- Foot of a 2.4 t robot arm. Datum: floor level on the turning axis, x forward, mm.
- Bedplate: eight M24 bolts, 485 out on each of four sides, ±115 from the middle. Four pins in 9 mm holes, 500 out in the middle of each side.
- On top: a reducer's output face, 390 across, at z = 453, with 24 M16 threads on a 280 circle, the first at 7.5° from x. Its oil way at (70, −152) must drain outside.
- Loads: about 60 kN m tilting, 24 kN m turning.
- Runaway stop: 306 kN along a 58 bar parallel to y at x = −305, z = 413, supported from y = ±240 outward.
- Truck forks 180 × 60, centres 580 apart.
- Drum of 450 radius: M8 screws at z = 141, at 0°, 150° and 210°.
- Connector panel at x = −519, centred at z = 255: M6 screws, 122 × 230.
- Zeroing post: M16 below a 20 mm spigot, 10 long, at x = −478, z = 397.
- Cable tray: four M5 at z = 456, at (−314, ±253) and (−296, ±271).
- Cable clamp on the deck: two M8 at z = 129, at 108°, 328 and 424 out.
- 1,500 a year.

The tilting moment sets the form: a wide foot and a tapering tower. About the far pad's edge, 60 kN m pulls the outermost bolts with some 19 kN each, little for an M24.

Cored sand casting in ductile iron makes foot, tower and stop brackets one piece. The foot is a box, with a 20 mm floor and 17 mm walls and deck round two tunnels. The tunnels run right through, with 205 × 66 mm mouths, so a truck can lift from either side.

The reducer stands in a 6 mm deep pilot on a 40 mm ring. Its screws enter from below, where the tower is open. Four ribs, 50 mm wide, inside the tower let the heavy ring at its foot draw iron from above as it freezes.

Wings 80 mm high carry the bar's 40 mm ears back to the tower, so the stop's 306 kN doesn't bend the deck. A cross-drilled boss brings the oil way out to a plug.

The model, in CadQuery:

```python
"""Base frame."""

import math
import cadquery as cq

STOCK = 4  # machining stock on castings
DRAFT = 2
LEAD = 0.5  # lead-in chamfer
EDGE_BREAK = 0.35  # round the machined sole
PITCH = {5: 0.8, 6: 1, 8: 1.25, 16: 2, 18: 1.5}
CLEAR = {8: 9, 16: 17.5, 24: 26}
FOOT_R, FOOT_TOP = 530, 127
FLOOR, BASE_WALL, DECK_TOP = 20, 18, 119  # the foot is a box: floor, tunnel walls and deck
PAD_REACH, PAD_WIDTH, PAD_TOP = 525, 320, 35
BOLT_REACH, BOLT_SPREAD = 485, 115
POCKET_Y, POCKET_W, POCKET_Z, POCKET_H = 290, 205, 68, 66
DRUM_R = 450
DRUM_T = 3
DRUM_SCREW_Z, DRUM_SCREWS = 141, (0, 150, 210)
INLET_W = 148
INLET_TOP = 395
PANEL_Z = 255
PANEL_H = 260
STOP_BAR_R, STOP_BAR_Z, STOP_BAR_D, STOP_EAR_W, STOP_EAR_L = 305, 413, 58, 40, 98
STOP_EAR_Z, STOP_WING_Z = (338, 458), (368, 448)
DRAG_HUB = 80
DRAG_TRAVEL = 85
RING_BUFFER_W = 10
CRUSH_L = 105
TRAY_Z = 476
TRAY_LIFT = 20
PLATE_Z = 578
A1_FAR, A1_CARRIER, A1_CARRIER_RING = 125, 195, (140, 24, 16, 7.5)  # A1 is the reducer on this base
OIL_WAY = (70, -152)  # through the reducer's output carrier; it leads to the drain plug here
CLAMP_SPREAD = 48
X, Y, Z = cq.Vector(1, 0, 0), cq.Vector(0, 1, 0), cq.Vector(0, 0, 1)
HERE, FLIP = cq.Location((0, 0, 0)), cq.Location((0, 0, 0), (1, 0, 0), 180)
SIDE = cq.Location((0, 0, 0), (1, 0, 0), 90)  # the side view: x, z, and depth toward -y


def pos(x, y, z=0):
    return cq.Location((x, y, z))


def spin(degrees):
    return cq.Location((0, 0, 0), (0, 0, 1), degrees)


def facing(origin, way, across=X):
    """A frame whose z points that way."""
    return cq.Location(cq.Plane(origin, across, way))


def up(at, z):
    return at * pos(0, 0, z)


def ring(at, radius, count, first=0):
    return [at * spin(first + 360 * k / count) * pos(radius, 0) for k in range(count)]


def screw_ring(at, spec):
    radius, count, _, first = spec
    return ring(at, radius, count, first)


def corners(at, width, height):
    return [at * pos(i * width / 2, j * height / 2) for i in (-1, 1) for j in (-1, 1)]


def polar(radius, degrees):
    return radius * math.cos(math.radians(degrees)), radius * math.sin(math.radians(degrees))


A1_FACE = PLATE_Z - A1_FAR


def polygon(points):
    return cq.Sketch().polygon([*points, points[0]])


def turn(points, at=HERE):
    """Revolves an outline of (radius, z) about the frame's z."""
    return cq.Workplane(cq.Plane(at * SIDE)).polyline(points).close().revolve(360, (0, 0, 0), (0, 1, 0))


def flowing(points, reach=18):
    """The same for a cast face: each gentle bend of the outline is filleted so far along its two sides."""
    outline = polygon(points)
    for a, b, c in zip(points, points[1:], points[2:]):
        before, after = cq.Vector(*b) - cq.Vector(*a), cq.Vector(*c) - cq.Vector(*b)
        bend = before.getAngle(after)
        if 3 < math.degrees(bend) < 70:
            radius = min(reach, 0.45 * before.Length, 0.45 * after.Length) / math.tan(bend / 2)
            corner = cq.selectors.NearestToPointSelector((b[0], b[1], 0))
            outline = outline.reset().vertices(corner).fillet(math.floor(radius))
    return cq.Workplane("XZ").placeSketch(outline.reset()).revolve(360, (0, 0, 0), (0, 1, 0))


def boss(at, radius, height):
    """A drafted boss under a face that is machined."""
    return turn([(0, STOCK), (radius, STOCK), (radius + (height + STOCK) * math.tan(math.radians(2 * DRAFT)), -height), (0, -height)], at)


def slab(outline, z0, z1, at=HERE, taper=0):
    return cq.Workplane(cq.Plane(up(at, z0))).placeSketch(outline).extrude(z1 - z0, taper=taper)


def oblong(width, height, radius):
    return cq.Sketch().rect(width, height).vertices().fillet(radius).reset()


def drill_point(d):
    """Carbide drills have a 140 degree point."""
    return d / 2 * math.tan(math.radians(20))


def seat(at, d, clear=2 * STOCK):
    """A round face, kept clear so far above."""
    return turn([(0, 0), (d / 2, 0), (d / 2, clear), (0, clear)], at)


def bore(at, d, depth):
    r, lead = d / 2, 2 * LEAD
    return turn([(0, -depth), (r, -depth), (r, -lead), (r + lead + 0.2, 0.2), (r, 0.2), (r, 2 * STOCK), (0, 2 * STOCK)], at)


def flat(at, d, depth):
    """A counterbore."""
    return turn([(0, -depth), (d / 2, -depth), (d / 2, 1), (0, 1)], at)


def drill(at, d, depth):
    return turn([(0, -depth - drill_point(d)), (d / 2, -depth), (d / 2, 1), (0, 1)], at)


def tap(at, d, depth):
    r, core, deep = d / 2, (d - PITCH[d]) / 2, depth + 3 * PITCH[d]
    return turn([(0, -deep - drill_point(2 * core)), (core, -deep), (core, -depth), (r, -depth), (r, 1), (0, 1)], at)


def machine(part, seats, holes):
    """Takes the seats out of the piece one by one, then each kind of hole."""
    for tool in seats:
        part = part.cut(tool, clean=False)
    for kind in holes:
        part = part.cut(cq.Workplane().newObject([tool.val() for tool in kind]), clean=False)
    return part


def tapped(places, thread, depth):
    return [tap(at, thread, depth) for at in places]


def drilled(places, thread, depth):
    return [drill(at, CLEAR[thread], depth + 1) for at in places]


def clamp_screws(at):
    return [at * pos(0, side * CLAMP_SPREAD) for side in (-1, 1)]


def clamp_pad(at, height):
    return slab(oblong(44, 2 * CLAMP_SPREAD + 34, 16), -height, STOCK, at, taper=DRAFT)


FLOOR_BOLTS = [spin(90 * k) * pos(BOLT_REACH, side * BOLT_SPREAD, PAD_TOP - 1) for k in range(4) for side in (-1, 1)]
DRUM_POSTS = [spin(a) * facing((DRUM_R - DRUM_T - 0.3, 0, DRUM_SCREW_Z), X, Y) for a in DRUM_SCREWS]
PANEL = facing((-PAD_REACH + 6, 0, PANEL_Z), X * -1, Y * -1)
PANEL_SCREWS = corners(PANEL, INLET_W - 26, PANEL_H - 30)
BASE_CLAMP = spin(108) * facing((376, 0, DECK_TOP + 10), Z, Y * -1)
BASE_DRAINS = [pos(*polar(330, a), DECK_TOP) for a in (-45, 45)]  # they drain the drum into the tunnels
PAD_HOLES = ring(HERE, BOLT_REACH + 15, 4)  # for the bedplate's pins; they also hold the piece on the mill
TOWER_TOP = 40
FEED_RIBS, FEED_RIB_W = (50, 130, 230, 310), 50  # inside the tower: through them its head feeds the heavy ring at its foot as the iron freezes
A1_DRAIN_Y = -228
A1_DRAIN = facing((OIL_WAY[0], A1_DRAIN_Y, A1_FACE - TOWER_TOP / 2), Y * -1)  # behind the front drum shell
GAUGE_R = 478
POST = pos(-GAUGE_R, 0, INLET_TOP + 2)
STOP_BAR = facing((-STOP_BAR_R, 0, STOP_BAR_Z), Y)
STOP_EAR = DRAG_TRAVEL + DRAG_HUB / 2 + RING_BUFFER_W + CRUSH_L
STOP_BAR_END = STOP_EAR + STOP_EAR_W
TRAY_FEET = [pos(k * 9 - STOP_BAR_R, side * (STOP_EAR + 22 + k * 9), TRAY_Z - TRAY_LIFT) for side in (-1, 1) for k in (-1, 1)]


def base_casting():
    top, under, roof = A1_FACE + 6 + STOCK, A1_FACE - TOWER_TOP, POCKET_Z + POCKET_H / 2

    # over each pair of floor bolts
    recess = (
        slab(oblong(170, PAD_WIDTH - 34, 20), PAD_TOP, FOOT_TOP + 5, pos(DRUM_R + 22, 0), taper=-DRAFT)
        .cut(turn([(0, 0), (DRUM_R + 18, 0), (DRUM_R + 12, FOOT_TOP + 6), (0, FOOT_TOP + 6)], spin(180)))
        .edges(cq.selectors.BoxSelector((400, -PAD_WIDTH / 2, PAD_TOP + 5), (DRUM_R, PAD_WIDTH / 2, FOOT_TOP)))
        .fillet(28)
    )

    # open below, beside the tunnels
    between = (
        cq.Workplane("XY", origin=(0, 0, -10)).circle(230).extrude(DECK_TOP + 11)
        .union(cq.Workplane("XY", origin=(0, 0, -10)).circle(DRUM_R - 4).circle(256).extrude(roof + 10))
    )
    for y in (-POCKET_Y, POCKET_Y):
        between = between.cut(slab(oblong(2 * FOOT_R, POCKET_W + 2 * BASE_WALL, 10), -20, FOOT_TOP, pos(0, y)))

    # two fork-lift tunnels run right through, at the full size of their mouths
    tunnels = (
        slab(oblong(2 * FOOT_R, POCKET_W + 2, 10), FLOOR, roof + 1, pos(0, POCKET_Y))
        .intersect(cq.Workplane("XY").circle(DRUM_R - 4).extrude(FOOT_TOP))
        .union(slab(oblong(POCKET_W, POCKET_H, 14), -FOOT_R, FOOT_R, facing((0, POCKET_Y, POCKET_Z), X, Y)))
        .mirror("XZ", union=True)
    )

    # wings and ears of the A1 stop
    wing = [(-150, 60), (-224, 60), (-224, 205), (-246, STOP_EAR), (-335, STOP_EAR), (-335, STOP_BAR_END), (-236, 318), (-160, 306), (30, 208)]
    part = (
        slab(polygon(wing).vertices().fillet(12).reset(), *STOP_WING_Z)
        .union(slab(oblong(STOP_EAR_L, STOP_EAR_Z[1] - STOP_EAR_Z[0], 24), STOP_EAR, STOP_BAR_END + STOCK,
                    facing((-STOP_BAR_R, 0, sum(STOP_EAR_Z) / 2), Y)))
        .mirror("XZ", union=True)
        .intersect(cq.Workplane("XY").circle(DRUM_R - 9).circle(216).extrude(PLATE_Z))
    )

    # flared foot, and the tower that carries the A1 reducer
    foot = flowing([
        (0, -STOCK), (FOOT_R + 1, -STOCK), (FOOT_R, 20), (FOOT_R - 6, 28), (508, 46), (484, 84), (466, FOOT_TOP - 4), (461, FOOT_TOP),
        (DRUM_R + 4, FOOT_TOP), (DRUM_R + 3, DECK_TOP), (284, DECK_TOP), (264, DECK_TOP + 8), (254, DECK_TOP + 30), (222, top),
        (102, top), (100, under - STOCK), (150, under - STOCK), (151, under), (186, under), (202, under - 16), (232, DECK_TOP + 16), (232, DECK_TOP), (0, DECK_TOP)])
    part = part.union(foot).cut(between).cut(tunnels)

    rib = polygon([(218, DECK_TOP - 6), (240, DECK_TOP - 6), (210, under + 4), (184, under + 4)])
    for a in FEED_RIBS:
        part = part.union(slab(rib, -FEED_RIB_W / 2, FEED_RIB_W / 2, spin(a) * SIDE))
    for k in range(4):
        side = spin(90 * k)
        part = (
            part.cut(recess.rotate((0, 0, 0), (0, 0, 1), 90 * k))
            .cut(slab(oblong(40, PAD_WIDTH - 40, 4), -10, FOOT_TOP, side * pos(PAD_REACH + 16, 0)))
            .union(slab(oblong(66, PAD_WIDTH, 12), -STOCK, PAD_TOP, side * pos(PAD_REACH - 33, 0), taper=DRAFT))
        )
    for a in DRUM_SCREWS:
        part = part.union(slab(oblong(18, 36, 6), DECK_TOP - 2, DRUM_SCREW_Z + 14, spin(a) * pos(DRUM_R - 15, 0), taper=1))
    for at in DRUM_POSTS:
        part = part.union(cq.Workplane(cq.Plane(at)).circle(10).extrude(-14))

    # housing for the connector panel
    return (
        part.union(slab(oblong(INLET_W, INLET_TOP - roof - 4, 14), -96, STOCK, PANEL * pos(0, (INLET_TOP + roof + 4) / 2 - PANEL_Z)))
        .cut(slab(oblong(INLET_W - 50, PANEL_H - 24, 20), -110, 2 * STOCK, PANEL))
        .union(boss(POST, 20, 48))
        .union(boss(A1_DRAIN, 19, 28))
        .union(clamp_pad(up(BASE_CLAMP, -STOCK), 8))
    )


def base_cuts():
    top = pos(0, 0, A1_FACE)
    under = up(top, -TOWER_TOP) * FLIP
    ears = [up(STOP_BAR * end, STOP_BAR_END) for end in (HERE, FLIP)]
    seats = [seat(FLIP, 2 * FOOT_R + 40), seat(under, 306), seat(up(top, 6), 460), bore(up(top, 6), 2 * A1_CARRIER, 6),
             seat(POST, 48), seat(A1_DRAIN, 44), seat(PANEL, 400, clear=24),
             *[tool for at in ears for tool in (seat(at, STOP_BAR_D + 10, clear=60), bore(at, STOP_BAR_D, STOP_EAR_W + 1))]]
    counterbores = [*[flat(up(at, 3), 46, 3) for at in FLOOR_BOLTS], flat(POST, 20, 12), *[flat(up(at, 2), 18, 2) for at in TRAY_FEET]]
    bolt_holes = [flat(up(at, 1 - PAD_TOP) * FLIP, CLEAR[24], PAD_TOP + 1) for at in FLOOR_BOLTS]
    drills = [*drilled(screw_ring(top, A1_CARRIER_RING), 16, TOWER_TOP),
              *drilled([at * FLIP for at in PAD_HOLES], 8, PAD_TOP), *drilled(BASE_DRAINS, 8, BASE_WALL),
              drill(top * pos(*OIL_WAY), 10, TOWER_TOP / 2), drill(A1_DRAIN, 10, OIL_WAY[1] - A1_DRAIN_Y)]
    taps = [*tapped(clamp_screws(BASE_CLAMP), 8, 15), tap(POST, 16, 34), tap(A1_DRAIN, 18, 14),
            *tapped(PANEL_SCREWS, 6, 14), *tapped(DRUM_POSTS, 8, 24), *tapped(TRAY_FEET, 5, 14)]
    return seats, (counterbores, bolt_holes, drills, taps)


part = machine(base_casting(), *base_cuts())
sole = max(part.faces("<Z").vals(), key=lambda face: face.Area())
result = part.newObject(sole.outerWire().Edges()).chamfer(EDGE_BREAK)
```
